A toy sports car wants a spoiler blade across the tops of two upright struts. The struts are 2 mm thick, stand 19.6 mm apart between mid-planes, and each has a jaw in its top, 4 mm deep and 1.92 mm wide, that takes a 2 mm sheet set crosswise. A child's finger may knock the blade sideways with 10 N; it is pushed on from above, by hand and without glue, and may rise 10 mm above the struts and span 70 mm. We need 20,000 a year.

A cross lap suits two plates that meet at right angles: each gives up part of its height, and each pinches the other. The blade is 2 mm plywood cut by laser, with two slots 3.3 mm deep in its lower edge. Together with the struts' 4 mm jaws they put that edge 7.3 mm below the struts' tops.

The sideways 10 N is shared, so each slot passes 5 N over the 2.7 x 2 mm of straight wall above its flared mouth, or 0.9 MPa. Above each slot nearly 8 mm of wood remains. The slots are 1.92 mm wide for grip, and their mouths flare by 0.3 mm a side so that both struts enter together.

The outline widens from 34 mm at the foot to 38 mm at the corners and rises to a crown 12.1 mm above the lower edge, 4.8 mm over the struts. The upper corners are rounded to 1 mm, since they stand where fingers pass.

CAD program (build123d, mm):

```python
"""Spoiler blade."""

from build123d import *

PLY = 2
PINCH = 0.08  # slots are this much narrower than the sheet, set on a test comb from each batch; the wood holds without glue
SLOT = PLY - PINCH
FLARE, FLARE_L = 0.3, 0.6  # lead-in at the mouths of the cross laps
STRUT_Y = 9.8
STRUT_JAW = 4
BLADE_BELOW, BLADE_CORNER, BLADE_CROWN = 7.3, 8.5, 12.1  # from its lower edge: the struts' tops, its corners, its middle
BLADE_FOOT, BLADE_HEAD, BLADE_R = 17, 19, 1  # half widths, corner radius


def open_slot(depth):
    """A slot that runs in along +x from its flared mouth."""
    wall = [(0, SLOT / 2 + FLARE), (FLARE_L, SLOT / 2), (depth, SLOT / 2)]
    with BuildSketch() as slot:
        Polygon(*[(x, -y) for x, y in wall], *reversed(wall), align=None)
    return slot.sketch


with BuildPart() as blade:
    with BuildSketch() as outline:
        with BuildLine():
            Polyline((-BLADE_HEAD, BLADE_CORNER), (-BLADE_FOOT, 0), (BLADE_FOOT, 0), (BLADE_HEAD, BLADE_CORNER))
            ThreePointArc((BLADE_HEAD, BLADE_CORNER), (0, BLADE_CROWN), (-BLADE_HEAD, BLADE_CORNER))
        make_face()
        fillet(outline.vertices().group_by(Axis.Y)[-1], BLADE_R)
        with GridLocations(2 * STRUT_Y, 0, 2, 1):
            add(open_slot(BLADE_BELOW - STRUT_JAW), rotation=90, mode=Mode.SUBTRACT)
    extrude(amount=PLY)

result = blade.part
```
